- Turns a gear's rotation into the stroke of one actuator in a bench arm.
- Datum: the front face of its bearing pair; forward is positive.
- Bearings: 8 mm bore, 0 to −14 mm, and they must be clamped together.
- Gear: 8 mm bore, −14 to −33.5 mm, with a 2 × 2 × 8 mm key centred at −19.2 mm. An M4 × 8 screw and a 1 mm washer hold it.
- Nut: bronze, Tr10×3, with 12 mm of thread. Its rear face travels from 13.3 to 93.1 mm. Ahead of its thread there is a 10.6 mm clearance bore.
- Front end: a 9 mm buffer between washers, held by a shoulder screw whose M3 end is 7 mm long with its neck, has to stop the nut.
- Thrust 1,060 N either way, torque 0.9 N m, about 200 rpm.
- Greased and enclosed; 60 a year.

Everything on the driven end goes on from behind, so the screw steps down in that direction. A 10 mm collar bears on the front bearing, and behind it a 7.99 mm journal carries both bearings and the gear. The journal stops 0.3 mm short of the gear's rear face, so the M4 screw's washer pulls gear and bearings tight against the collar.

The thread must still fill the nut at full stroke: 93.1 + 12 = 105.1 mm, and there the screw ends. The end stop sits on that face, inside the nut's clearance bore. The whole piece is 138.3 mm long.

Between collar and thread a 5 mm groove, 6.4 mm in diameter, lets the threading tool run out. It is the thinnest section behind the nut: 1,060 N over 32 mm² is 33 MPa, and 0.9 N m adds about 17 MPa of shear. Over 93 mm Euler's buckling load is near 20 kN, so it would yield first.

C45 bar, turned and threaded, is strong enough without hardening and runs well against bronze. The key's slot is milled 1.2 mm deep.

The part in build123d (millimetres):

```python
"""Elbow screw. z runs forward from the actuator's rear pin; the brief's datum, the front face of the bearing pair, is at z = 54.7."""

import cmath
import math
from build123d import *

UP = (Align.CENTER, Align.CENTER, Align.MIN)
FINE_EDGE = 0.3
PIN_H = 24
FOOT_SPAN = 61  # shoulder to the rear pin of its actuator
BOOM_SET = 33
BOOM_RISE = 324
BOOM_FRONT_PIN, BOOM_REAR_PIN = (6, 192), (69, 87)
STICK_L, TAIL_L, ROCKER_BASE = 222, 60, 28
STICK_TOP_PIN = (58, 46)
ROCKER_L = 58
COUPLER_L = 66
TOOL_LEVER = 40
TOOL_RISE = 39
CASE_Z = 63
CASE_FLOOR = 41
BEARING_BORE = 8
BEARING_W = 7
BEARING_SLIP, BEARING_NIP = 0.01, 0.3  # the pair slides into its seat and onto its journal, and stands proud, so that the retainer clamps it
BEARING_FACE = CASE_FLOOR - BEARING_NIP
BEARING_Z = BEARING_FACE + 2 * BEARING_W
M3_CORE = 2.5
OUTPUT_Z = 21.2
KEY_W, KEY_L, KEY_Z, KEY_SHAFT = 2, 8, 35.5, 1.2  # DIN 6885
SCREW_D = 10
LEAD = 3
SCREW_CORE = 6.5
FLANK = 30
GROOVE_ROOT = 1.02
RUN_OUT_L = 5
RUN_OUT_D = 6.4
NUT_THREAD_L = 12
JOURNAL_Z = OUTPUT_Z + 0.3
WHEEL_SCREW = 4
WHEEL_CORE = 3.3
WHEEL_TAP_L = 8.5
WHEEL_DRILL_L = 10.5
SCREW_THREAD_Z, SCREW_CHAMFER, STOP_TAP_L, STOP_DRILL_L = 64, 1.5, 9, 10.5
REAR_BUFFER_L = 8
REAR_BUFFER_IN = 3
EYE_NECK = 12
NOSE_L = 10
TUBE_L = {"Shoulder": 90, "Elbow": 123, "Wrist": 140}
OVERRUN = 4.5
ELBOW_OVERRUN = 2.5
STOP_M = 3  # thread, major diameter
RANGE = {"Shoulder": [-28, 17], "Elbow": [-26, 52], "Wrist": [-20, 70]}  # positive lowers the pad


def polar(length, angle):
    return cmath.rect(length, math.radians(angle))


def apex(a, from_a, b, from_b):
    """The third corner of a triangle, to the right of the way from a to b."""
    base = abs(b - a)
    along = (from_a**2 - from_b**2 + base**2) / (2 * base)
    return a + (b - a) / base * complex(along, -math.sqrt(from_a**2 - along**2))


SHOULDER = complex(0, PIN_H)
ELBOW = SHOULDER + complex(BOOM_SET, BOOM_RISE)
WRIST = ELBOW - STICK_L
ROCKER_PIN = WRIST + ROCKER_BASE
LEVER_PIN = WRIST + polar(TOOL_LEVER, 180 - TOOL_RISE)
KNUCKLE = apex(ROCKER_PIN, ROCKER_L, LEVER_PIN, COUPLER_L)
AXES = ["Shoulder", "Elbow", "Wrist"]
REAR_PIN = {"Shoulder": SHOULDER - FOOT_SPAN, "Elbow": SHOULDER + complex(*BOOM_REAR_PIN), "Wrist": ELBOW + complex(*STICK_TOP_PIN)}
ROD_PIN = {"Shoulder": SHOULDER + complex(*BOOM_FRONT_PIN), "Elbow": ELBOW + TAIL_L, "Wrist": KNUCKLE}
CLOSED = {a: CASE_Z + TUBE_L[a] + NOSE_L + EYE_NECK for a in AXES}


def rod_out(axis, angle):
    """How far an actuator stands out of its closed length with its axis at this angle."""
    pivot, pin = {"Shoulder": (SHOULDER, ROD_PIN["Shoulder"]), "Elbow": (ELBOW, ROD_PIN["Elbow"]), "Wrist": (WRIST, LEVER_PIN)}[axis]
    moved = pivot + (pin - pivot) * polar(1, angle)
    return abs((apex(ROCKER_PIN, ROCKER_L, moved, COUPLER_L) if axis == "Wrist" else moved) - REAR_PIN[axis]) - CLOSED[axis]


TRAVEL = {a: sorted(rod_out(a, angle) for angle in RANGE[a]) for a in AXES}
INNER_STOP = {a: round(TRAVEL[a][0] - OVERRUN) for a in AXES}
OUTER_STOP = {a: round(TRAVEL[a][1] + OVERRUN) for a in AXES} | {"Elbow": round(TRAVEL["Elbow"][1] + ELBOW_OVERRUN, 1)}
STROKE = {a: OUTER_STOP[a] - INNER_STOP[a] for a in AXES}  # from buffer to buffer
STOP_Z = CASE_Z - REAR_BUFFER_IN + REAR_BUFFER_L
SCREW_TIP = {a: STOP_Z + NUT_THREAD_L + STROKE[a] for a in AXES}


def level(z):
    return Plane.XY.offset(z)


def bore(plane, places, d, depth, lead=0.0, through=False):
    """Cutters for holes that go down from a plane, with a lead-in at the mouth, and at the far end if they go through."""
    r = d / 2
    wall = [(r + lead, 0), (r, -lead)] if lead else [(r, 0)]
    wall += [(r, lead - depth), (r + lead, -depth)] if through and lead else [(r, -depth)]
    with BuildPart(mode=Mode.PRIVATE) as cutter:
        with BuildSketch(Plane.XZ):
            Polygon((0, 0), *wall, (0, -depth), align=None)
        revolve(axis=Axis.Z)
    return [plane.location * Pos(p) * cutter.part for p in places]


def under(z):
    """The plane at z, seen from below; its y points to -Y."""
    return Plane((0, 0, z), x_dir=(1, 0, 0), z_dir=(0, 0, -1))


def turned(points):
    """Half section of a turned piece from (radius, z) corners."""
    with BuildSketch(Plane.XZ, mode=Mode.PRIVATE) as half:
        Polygon(*points, align=None)
    return half.sketch


def screw_profile():
    """(radius, z) of the driven end: journal, collar and the thread's run-out."""
    seat, r, collar = (BEARING_BORE - BEARING_SLIP) / 2, SCREW_D / 2, SCREW_THREAD_Z - RUN_OUT_L
    return [(seat - FINE_EDGE, JOURNAL_Z), (seat, JOURNAL_Z + FINE_EDGE), (seat, BEARING_Z), (r, BEARING_Z), (r, collar), (RUN_OUT_D / 2, collar), (RUN_OUT_D / 2, SCREW_THREAD_Z)]


def thread_groove(root, mouth, z_from, z_to):
    """Turns of a right-hand trapezoidal groove between two diameters; it crosses +x at z_from."""
    half = GROOVE_ROOT / 2
    wide = half + abs(mouth - root) / 2 * math.tan(math.radians(FLANK / 2))
    with BuildPart(mode=Mode.PRIVATE) as turn:
        sweep(turned([(root / 2, -half), (mouth / 2, -wide), (mouth / 2, wide), (root / 2, half)]), Helix(LEAD, LEAD, root / 2, mode=Mode.PRIVATE), is_frenet=True)
    return [Pos(0, 0, z_from + k * LEAD) * turn.part for k in range(-1, math.ceil((z_to - z_from) / LEAD) + 1)]


axis = "Elbow"

tip = SCREW_TIP[axis]
with BuildPart() as screw:
    with Locations((0, 0, SCREW_THREAD_Z)):
        Cylinder(SCREW_D / 2, tip - SCREW_THREAD_Z, align=UP)
    chamfer(screw.edges().group_by(Axis.Z)[-1], SCREW_CHAMFER)
    add(thread_groove(SCREW_CORE, SCREW_D + 0.4, SCREW_THREAD_Z, tip), mode=Mode.SUBTRACT)
    revolve(turned([(0, JOURNAL_Z), *screw_profile(), (0, SCREW_THREAD_Z)]), Axis.Z)
    for plane, d, depth in [(level(tip), STOP_M, STOP_TAP_L), (level(tip), M3_CORE, STOP_DRILL_L), (under(JOURNAL_Z), WHEEL_SCREW, WHEEL_TAP_L), (under(JOURNAL_Z), WHEEL_CORE, WHEEL_DRILL_L)]:
        add(bore(plane, [(0, 0)], d, depth), mode=Mode.SUBTRACT)
    with BuildSketch(Plane.YZ.offset(BEARING_BORE / 2 - KEY_SHAFT)):
        with Locations((0, KEY_Z)):
            SlotOverall(KEY_L, KEY_W, rotation=90)
    extrude(amount=KEY_W, mode=Mode.SUBTRACT)

result = screw.part
```
